A connector socket is drawn up against the underside of a robot's plastic deck, and the joint must keep water out to IP67. Datum: the socket's centre.
- The socket's flange is 58 × 19 mm with 2 mm corners.
- Its D-shaped shell, nominally 38.4 × 7.9 mm with sides leaning 10°, passes up through the joint.
- The deck's opening is D-shaped too, nominally 41 × 10.4 mm.
- Two screws with 4 mm shoulders pass at ±23.52 mm on the long axis. They hold flange and deck 1.0 mm apart, whatever their torque.
- The deck is thin and must not be bowed by the seal.
- 600 a year.

The gap is fixed at 1.0 mm, so the only free size across it is the thickness. I take 1.5 mm closed-cell silicone sponge: a third of squeeze fills the uneven surface of a moulded deck, and sponge pushes back far less than solid rubber, which keeps the deck flat.

The outline uses the whole flange. That leaves a sealing width of 4.3 mm along the long sides, between the deck's opening and the flange's edge. The gasket's own opening stands 0.2 mm off the shell all round. The screw holes are 4.2 mm, so the shoulders pass without dragging the sponge along, and 2.3 mm of sponge remains between hole and opening.

Laser cutting needs no die, which suits 600 small pieces a year.

The part in CadQuery (millimetres):

```python
"""Socket gasket."""

import math
import cadquery as cq

DSUB_PITCH = 47.04
DSUB_SHELL = (38.4, 7.9)
SOCKET_FLANGE = (58, 19)
THIN_GASKET_T = 1.5
JACK_SHOULDER_D = 4  # it passes deck and gasket, seats on the socket's flange and so sets the gasket's squeeze


def d_shape(size, height):
    """A prism with the outline of a D-sub shell, its sides at 10 degrees."""
    x, y = size[0] / 2 + 0.4, size[1] / 2
    lean = size[1] * math.tan(math.radians(10))
    return (
        cq.Workplane("XY")
        .polyline([(-x, y), (-x + lean, -y), (x - lean, -y), (x, y)])
        .close()
        .extrude(height)
        .edges("|Z")
        .fillet(2.5)
    )


JACKS = [(s * DSUB_PITCH / 2, 0) for s in (-1, 1)]

gasket = (
    cq.Workplane("XY")
    .box(*SOCKET_FLANGE, THIN_GASKET_T, centered=(True, True, False))
    .edges("|Z")
    .fillet(2)
    .cut(d_shape((DSUB_SHELL[0] + 0.4, DSUB_SHELL[1] + 0.4), THIN_GASKET_T))
    .faces(">Z")
    .workplane(origin=(0, 0, 0))
    .pushPoints(JACKS)
    .hole(JACK_SHOULDER_D + 2 * 0.1)
)

result = gasket
```
